The part holds a planetary gearmotor across the deck of a belt-driven slide and takes the belt's pull.

Datums: the gearbox face and the shaft's axis.
- Gearbox: 36 mm across, with an 11.95 mm pilot 2 mm high and four M4 threads, 7 mm deep, on a 16 mm square.
- The pulley turns 5.8 mm in front of the gearbox face; nothing may touch it.
- The deck is 24 mm below the axis. A cover's web lies 21.5 mm above it, between legs 43 mm apart.
- M4 screws come up through the deck and down through the web, 16 mm to each side of the axis and 4 mm behind the gearbox face. They enter by 9.5 mm.
- Loads: 190 N along the deck and 86 N toward it, acting on the shaft 10.5 mm in front of the gearbox face, and 1.8 N m of motor torque.
- Needed: 200 a year, for indoor use.

The gearbox needs a flat face in front and the frame screws need depth behind it. So the block is a 4 mm plate with four corner posts, 12 mm deep in all. It is milled from 6061-T6 bar on both faces, then drilled, tapped and anodised.

The plate leaves 1.8 mm to the pulley, so the four motor screws are countersunk: their 9 mm heads sink 2.3 mm and lie flush. A 12 mm bore centres the pilot. The posts stand outside a 37 mm circle, which clears the gearbox by 0.5 mm. They reach 8 mm behind the plate, and the vertical M4 threads run through the middle of that depth.

The pull tips the block with 190 N × 24 mm = 4.6 N m, or 6.4 N m if the motor's torque adds to it. Over some 36 mm from foot edge to far screw, that is about 180 N, little for an M4. The width of 42.5 mm slides between the legs. Further 4.1 mm and tapped M4 holes follow an 8 mm grid.

CAD program (CadQuery, mm):

```python
"""Motor block. A plate with four corner posts; the outer face is z = 0, the shaft's axis is z. The gearbox face lies on z = -4, the deck on y = -24."""

import cadquery as cq

GRID = 8
GRID_HOLE = 4.1
CHANNEL_W = 48
CHANNEL_WALL = 2.5
TOWER = 48  # the cover's height on the deck, twice that of the axis
M4 = 4
M4_CLEAR = 4.3
M4_SINK = 8.96
LEAD_IN = 0.4  # chamfer on the bore, on the gearbox's side
BLOCK_W = CHANNEL_W - 2 * CHANNEL_WALL - 0.5
BLOCK_TOP = TOWER / 2 - CHANNEL_WALL
BLOCK_T = 12
BLOCK_PLATE = 4
BLOCK_POST = 11.5  # inner sides of the corner posts
BLOCK_ROOM = 37
BLOCK_R = 1.5
BLOCK_BORE = 12  # centres the gearbox's pilot


def square(half_x, half_y):
    return [(half_x, half_y), (-half_x, half_y), (-half_x, -half_y), (half_x, -half_y)]


GEARBOX_HOLES = square(GRID, GRID)
BLOCK_GRID_HOLES = square(2 * GRID, GRID) + square(GRID, 2 * GRID)
BLOCK_FACE_HOLES = square(2 * GRID, 2 * GRID)
BLOCK_POST_HOLES = [(-2 * GRID, -GRID), (2 * GRID, -GRID)]  # x and z

# room for the gearbox between the posts
room = (
    cq.Workplane("XY")
    .circle(BLOCK_ROOM / 2)
    .extrude(-BLOCK_T)
    .union(cq.Workplane("XY").rect(2 * TOWER, 2 * BLOCK_POST).extrude(-BLOCK_T))
    .union(cq.Workplane("XY").rect(2 * BLOCK_POST, 2 * TOWER).extrude(-BLOCK_T))
    .translate((0, 0, -BLOCK_PLATE))
)

# tapped through the posts, for the frame screws
post_holes = (
    cq.Workplane("XZ")
    .pushPoints(BLOCK_POST_HOLES)
    .circle(M4 / 2)
    .extrude(TOWER / 2, both=True)
)

block = (
    cq.Workplane("XY")
    .moveTo(0, (BLOCK_TOP - TOWER / 2) / 2)
    .rect(BLOCK_W, BLOCK_TOP + TOWER / 2)
    .extrude(-BLOCK_T)
    .edges("|Z")
    .fillet(BLOCK_R)
    .cut(room)
    .copyWorkplane(cq.Workplane("YX", origin=(0, 0, -BLOCK_PLATE)))
    .pushPoints([(0, 0)])
    .cskHole(BLOCK_BORE, BLOCK_BORE + 2 * LEAD_IN, 90)
    .copyWorkplane(cq.Workplane("XY"))
    .pushPoints(GEARBOX_HOLES)
    .cskHole(M4_CLEAR, M4_SINK, 90)
    .pushPoints(BLOCK_GRID_HOLES)
    .hole(GRID_HOLE)
    .pushPoints(BLOCK_FACE_HOLES)  # tapped
    .hole(M4)
    .cut(post_holes)
)

result = block
```
